This is the turning top of a drone's outrunner motor. It joins the magnet ring to the shaft and carries the propeller. Heights are from the motor's foot.

- Shaft: 8.03 mm at its seat, with a 10 mm head whose underside is at 36 mm.
- Upper bearing: its inner ring, 11.5 mm outside, ends at 26.5 mm. A fixed post of 16 mm bore and 24 mm outside surrounds it up to 28 mm.
- Magnet ring: 65.4 mm bore, 68 mm outside, top at 34.5 mm; bonded on.
- Windings reach 31 mm high, between radii 19 and 30 mm. They need cooling air.
- Propeller hub: flat seat at 36 mm, two M3 screws 16 mm apart that reach 5.5 mm down.
- 2.5 N m and 95 N of thrust at 5,500 rpm; it must run true.
- Yearly need: 360.

Running true decides the process. The bell is turned from 6061-T6 bar, and the shaft's bore and the magnet ring's spigot are cut in one chucking.

The bore is 8 mm, a press fit on the shaft's seat. An 11 mm boss reaches down inside the fixed post to rest on the bearing's inner ring. The spigot is 0.04 mm smaller than the ring's bore, which leaves room for the bond, and a 68 mm rim seats on the ring's top.

The disc is 4 mm thick, with its underside at 32 mm, 1 mm above the windings. Six windows between radii 14 and 29 mm let the air through and leave spokes 5 mm wide. At peak torque each spoke takes about 13 N at the rim; over 18.7 mm, on 16.7 mm³, that is about 14 MPa. Round the middle the disc thickens to 6 mm, so the two M3 threads hold the hub screws over their full reach.

CAD program (CadQuery, mm):

```python
"""Motor bell."""

import math
import cadquery as cq

SIDES = (1, -1)
MOTOR_D, MOTOR_H = 68, 36
BEARING_BORE = 8
BEARING_W = 6
BEARING_Z = (0, 20.5)
BEARING_TOP = BEARING_Z[1] + BEARING_W
RING_TOP = 34.5
RING_BORE = 65.4
BELL_UNDER, BELL_BOSS = 32, 30
BELL_SECTION = [(BEARING_BORE / 2, BEARING_TOP), (5.5, BEARING_TOP), (5.5, BELL_BOSS), (12, BELL_BOSS), (12, BELL_UNDER), (RING_BORE / 2 - 0.4, BELL_UNDER),
                (RING_BORE / 2 - 0.02, BELL_UNDER + 0.4), (RING_BORE / 2 - 0.02, RING_TOP), (MOTOR_D / 2, RING_TOP), (MOTOR_D / 2, MOTOR_H - 0.6),
                (MOTOR_D / 2 - 0.6, MOTOR_H), (BEARING_BORE / 2, MOTOR_H)]
SPOKES, SPOKE_W, BELL_WINDOW = 6, 5, (14, 29)
HUB_SCREW_Y = 8


def bell_window():
    """The window between two spokes, centred on +x."""
    inner, outer = BELL_WINDOW
    (xi, yi), (xo, yo) = [
        (r * math.cos(a), r * math.sin(a))
        for r, a in ((r, math.pi / SPOKES - math.asin(SPOKE_W / 2 / r)) for r in BELL_WINDOW)
    ]
    return (
        cq.Workplane("XY")
        .moveTo(xi, -yi)
        .lineTo(xo, -yo)
        .threePointArc((outer, 0), (xo, yo))
        .lineTo(xi, yi)
        .threePointArc((inner, 0), (xi, -yi))
        .close()
        .extrude(MOTOR_H)
        .edges("|Z")
        .fillet(3.2)
    )


window = bell_window()
bell = cq.Workplane("XZ").polyline(BELL_SECTION).close().revolve(360, (0, 0, 0), (0, 1, 0))
for k in range(SPOKES):
    bell = bell.cut(window.rotate((0, 0, 0), (0, 0, 1), k * 360 / SPOKES))

hub_screws = (
    cq.Workplane("XY")
    .pushPoints([(0, s * HUB_SCREW_Y) for s in SIDES])
    .circle(3 / 2)
    .extrude(MOTOR_H + 1)
)
bell = bell.cut(hub_screws)

result = bell
```
